One quarter of a drone's propeller guard, at the left front. Datum: propeller axis at the motor's mounting face; x outboard, y forward, z up, in mm. The propeller is 242 across, at z −26.

It joins:
- a camera barrel, 33 across, along x at y 0, z 6, from x 115.5 to 139.5;
- a strut at x 0, 11.5 wide and up to z 3, ending at y 122.5, with a slot in its underside (z −7), 7.5 wide, 6 deep, 20 long;
- a radar housing ending at y −69, z −29.5 to 2, whose 10 mm lap lies inside x 133.

A leg, 10.5 wide, turns on a 3 mm screw along y at x 128, y −37, z −17. Until pulled down 4.5, its horn at x 126.8, above z −9, must be blocked outboard. Landing: 32 N per foot.

Corner lights: a 4 x 1.2 strip over 35°, and a diffuser with 24 pegs of 1.6. A 1.6 harness runs from camera to radar, and a 0.4 flex from the radar to the light strip. Outdoor use, wall contact, 200 yearly.

A curved band with a closed cable duct, a leg fork and 24 radial light holes would need many cores in a mould. At 200 a year I sinter it in PA12 and paint it, with the bonding faces masked.

The band is 31.5 high and 6 thick, flat inside and convex outside. Its inner face clears the propeller by 12 mm at the side and 8.5 mm in front, with a 126 mm corner radius. The duct is 2.8 x 10, behind a 1.2 mm inner wall, and has a 2 mm drain.

The front joint is a tongue, 7.2 x 6 and 20 long, bonded in the strut's slot so that the glue works in shear. A saddle cradles the camera barrel from below.

The fork's cheeks are 3.2 thick and leave 0.3 mm on each side of the leg. The edge of its roof blocks the horn, and a small chamfer guides the horn back in. The light strip and diffuser sit in a recess in the inner face.

CAD program (FreeCAD, mm):

```python
"""Left front guard. The propeller's axis is at x 159, y -126 here, the motor's mounting face at z 115, and forward is -y."""

import FreeCAD as App
import Part
from FreeCAD import Vector
from math import atan2, cos, pi, radians, sin, sqrt

WALL = 1.6
ROTOR_X, ROTOR_Y = 159, 126
STRUT_W = 11.5
FRAME_TOP_Z, FRAME_FOOT_Z = 125.5, 108
EDGE_R = 2
TAPER_FROM = 32
STUB_L = 7
TONGUE = (7.2, 20, 6)
SADDLE_L = 10
POD_D = 33
POD_Z = 121
BAND_X, BAND_Y, BAND_R = 292, 255.5, 126
BAND_TOP_Z, BAND_H, BAND_T, BAND_EDGE = 117, 31.5, 6, 2.4
BAND_MID_Z = BAND_TOP_Z - BAND_H / 2
FRONT_TIP_X = 96
SIDE_SEAM_Y = 57
DUCT = (2.8, 10)
DUCT_Z = 105
DUCT_WALL = 1.2
DRAIN_D, DRAIN_ANGLE = 2, 66
LIGHT_Z, LIGHT_MIDDLE, LIGHT_ARC, LIGHT_DOTS, LIGHT_DOT_D = 96.5, 46, 31, 24, 1.8
STRIP_H, STRIP_T, STRIP_ARC = 4, 1.2, 35
LEG_Y = 89
LEG_W = 10.5
LEG_HUB_R = 5
LEG_PIVOT = (BAND_X - LEG_HUB_R, 98)
FORK_CHEEK, FORK_PLAY, FORK_Z, FORK_NOSE_Z, FORK_ROOF_Z = 3.2, 0.3, (89, 110), (95, 108), 105.9
LEG_HORN_X = -1.2
LEG_PLAY = 0.25
HORN_LEAD = 0.5
FAR = 400
ORIGIN, UP = Vector(0, 0, 0), Vector(0, 0, 1)


def polar(r, angle, centre=(0, 0)):
    return centre[0] + r * cos(radians(angle)), centre[1] + r * sin(radians(angle))


def outline(points):
    """A flat face through the points."""
    return Part.Face(Part.makePolygon(points + points[:1]))


def line(a, b):
    return Part.LineSegment(a, b).toShape()


def arc_through(a, b, c):
    return Part.Arc(a, b, c).toShape()


def block(x, y, z):
    """A block between two values on each axis."""
    return Part.makeBox(abs(x[1] - x[0]), abs(y[1] - y[0]), abs(z[1] - z[0]), Vector(min(x), min(y), min(z)))


def rod(d, a, b):
    """A round boss, or a hole, from point a to point b."""
    way = Vector(b) - Vector(a)
    return Part.makeCylinder(d / 2, way.Length, Vector(a), way)


def span(half, middle=0):
    return middle - half, middle + half


CORNER = (BAND_X - BAND_R, BAND_Y - BAND_R)


def strut_stub():
    """A solid length of the rear strut, from just inside the band."""
    fall = (FRAME_TOP_Z - BAND_TOP_Z) / (BAND_Y + 2 * DUCT_WALL - ROTOR_Y - TAPER_FROM)
    x = ROTOR_X - STRUT_W / 2
    near, far = BAND_Y - STUB_L, BAND_Y + 0.5
    near_z, far_z = [FRAME_TOP_Z - fall * (y - ROTOR_Y - TAPER_FROM) for y in (near, far)]
    side = outline([Vector(x, near, FRAME_FOOT_Z), Vector(x, far, FRAME_FOOT_Z), Vector(x, far, far_z), Vector(x, near, near_z)])
    stub = side.extrude(Vector(STRUT_W, 0, 0))
    return stub.makeFillet(EDGE_R, [e for e in stub.Edges if e.BoundBox.YLength > 1])


def band_section():
    """Flat inside, convex outside; x runs outward from the inner face and z up from the middle."""
    h, r = BAND_H / 2, 1.2
    bulge = BAND_T - BAND_EDGE
    big_r = (h ** 2 + bulge ** 2) / (2 * bulge)
    big_x = BAND_T - big_r
    # centre of the rounded upper edge, and the angle where it meets the convex side
    x, z = big_x + sqrt((big_r - r) ** 2 - (h - r) ** 2), h - r
    meet = atan2(z, x - big_x)
    middle = (meet + pi / 2) / 2
    side_x, side_z = big_x + big_r * cos(meet), big_r * sin(meet)
    round_x, round_z = x + r * cos(middle), z + r * sin(middle)
    return Part.Face(Part.Wire([
        line(Vector(0, 0, h), Vector(0, 0, -h)),
        line(Vector(0, 0, -h), Vector(x, 0, -h)),
        arc_through(Vector(x, 0, -h), Vector(round_x, 0, -round_z), Vector(side_x, 0, -side_z)),
        arc_through(Vector(side_x, 0, -side_z), Vector(BAND_T, 0, 0), Vector(side_x, 0, side_z)),
        arc_through(Vector(side_x, 0, side_z), Vector(round_x, 0, round_z), Vector(x, 0, h)),
        line(Vector(x, 0, h), Vector(0, 0, h)),
    ]))


def duct_section():
    r = DUCT[0] / 2
    x0, x1 = DUCT_WALL, DUCT_WALL + DUCT[0]
    z0, z1 = span(DUCT[1] / 2 - r, DUCT_Z - BAND_MID_Z)
    return Part.Face(Part.Wire([
        line(Vector(x1, 0, z0), Vector(x1, 0, z1)),
        arc_through(Vector(x1, 0, z1), Vector(x0 + r, 0, z1 + r), Vector(x0, 0, z1)),
        line(Vector(x0, 0, z1), Vector(x0, 0, z0)),
        arc_through(Vector(x0, 0, z0), Vector(x0 + r, 0, z0 - r), Vector(x1, 0, z0)),
    ]))


def rear_section(section, x):
    """The section where it crosses the rear, at that x."""
    return section.rotated(ORIGIN, UP, 90).translated(Vector(x, BAND_Y, BAND_MID_Z))


def sweep_band(section, end_x, arc=90):
    """The section run along the side and round the rear corner; if it goes all round, on across the rear."""
    side = section.translated(Vector(BAND_X, CORNER[1], BAND_MID_Z))
    run = side.extrude(Vector(0, SIDE_SEAM_Y - CORNER[1], 0))
    run = run.fuse(side.revolve(Vector(*CORNER, 0), UP, arc))
    if arc == 90:
        run = run.fuse(rear_section(section, CORNER[0]).extrude(Vector(end_x - CORNER[0], 0, 0)))
    return run.removeSplitter()


def corner_strip(r, half_height, arc):
    """A strip about the origin between two radii, centred on +x."""
    section = outline([Vector(r[0], 0, -half_height), Vector(r[1], 0, -half_height), Vector(r[1], 0, half_height), Vector(r[0], 0, half_height)])
    return section.rotated(ORIGIN, UP, -arc / 2).revolve(ORIGIN, UP, arc)


def light_dots(d, reach):
    dots = []
    for k in range(LIGHT_DOTS):
        angle = LIGHT_ARC * (k / (LIGHT_DOTS - 1) - 0.5)
        dots.append(rod(d, (*polar(BAND_R + STRIP_T + 0.4, angle), 0), (*polar(BAND_R + reach, angle), 0)))
    return dots


def guard(tip_x):
    """A quarter of the guard band, drawn at the left rear."""
    end_x = tip_x + BAND_H / 2
    lights = corner_strip((BAND_R - 1, BAND_R + 2 * STRIP_T), STRIP_H / 2 + 0.2, STRIP_ARC + 0.4)
    passage = block(span(1.2, BAND_R + DUCT_WALL + 1), span(4), span(3.5, 2))
    passage.rotate(ORIGIN, UP, -STRIP_ARC / 2 - 1)
    lights = lights.multiFuse(light_dots(LIGHT_DOT_D + 0.1, 2 * BAND_T) + [passage]).removeSplitter()
    lights.rotate(ORIGIN, UP, LIGHT_MIDDLE)
    lights.translate(Vector(*CORNER, LIGHT_Z))

    band = sweep_band(band_section(), end_x)
    upper = band_section().common(block(span(FAR), span(FAR), (0, FAR))).Faces[0]
    tip = rear_section(upper, end_x).revolve(Vector(end_x, BAND_Y, BAND_MID_Z), Vector(0, -1, 0), 180)
    band = band.fuse(tip).removeSplitter()

    # a saddle for the camera pod; for the plain strut a stub, and a tongue that is bonded in shear
    saddle = rod(POD_D + 2 * WALL, (BAND_X + 1, ROTOR_Y, POD_Z), (BAND_X - SADDLE_L, ROTOR_Y, POD_Z))
    saddle = saddle.common(block(span(FAR), span(FAR), (0, FRAME_FOOT_Z)))
    band = band.fuse(saddle).removeSplitter()
    band = band.cut(rod(POD_D + 0.1, (BAND_X + POD_D, ROTOR_Y, POD_Z), (BAND_X - POD_D, ROTOR_Y, POD_Z)))
    tongue = block(span(TONGUE[0] / 2, ROTOR_X), (BAND_Y - STUB_L - TONGUE[1], BAND_Y - STUB_L + 1), (FRAME_FOOT_Z, FRAME_FOOT_Z + TONGUE[2]))
    band = band.fuse(strut_stub()).fuse(tongue).removeSplitter()

    band = band.cut(sweep_band(duct_section(), end_x, DRAIN_ANGLE + 1))
    drain = [(*polar(r, DRAIN_ANGLE, CORNER), DUCT_Z - DUCT[1] / 2 + DUCT[0] / 2) for r in (BAND_R - 1, BAND_R + DUCT_WALL + DUCT[0] / 2)]
    band = band.cut(rod(DRAIN_D, *drain))
    band = band.cut(lights)

    # fork for the leg; it stays above the propeller's plane, and its roof has a lead-in for the horn
    fork_y = span(LEG_W / 2 + FORK_PLAY, LEG_Y)
    nose, catch = LEG_PIVOT[0] - LEG_HUB_R, LEG_PIVOT[0] + LEG_HORN_X + LEG_PLAY
    cheek = [(BAND_X + 0.5, FORK_Z[0]), (nose, FORK_NOSE_Z[0]), (nose, FORK_NOSE_Z[1]), (BAND_X + 0.5, FORK_Z[1])]
    room = [(0, 0), (BAND_X, 0), (BAND_X, FORK_ROOF_Z), (catch + HORN_LEAD, FORK_ROOF_Z), (catch, FORK_ROOF_Z + HORN_LEAD), (catch, FAR), (0, FAR)]
    fork = outline([Vector(x, fork_y[0] - FORK_CHEEK, z) for x, z in cheek]).extrude(Vector(0, fork_y[1] - fork_y[0] + 2 * FORK_CHEEK, 0))
    fork = fork.makeFillet(4, [e for e in fork.Edges if e.CenterOfMass.x < nose + 0.01 and e.BoundBox.YLength > 1])
    fork = fork.cut(outline([Vector(x, fork_y[0], z) for x, z in room]).extrude(Vector(0, fork_y[1] - fork_y[0], 0)))
    band = band.fuse(fork).removeSplitter()
    band = band.cut(rod(3.2, (LEG_PIVOT[0], SIDE_SEAM_Y, LEG_PIVOT[1]), (LEG_PIVOT[0], ROTOR_Y, LEG_PIVOT[1])))
    return band.removeSplitter()


piece = guard(FRONT_TIP_X)

result = piece.mirror(ORIGIN, Vector(0, 1, 0))
Part.show(result)
```
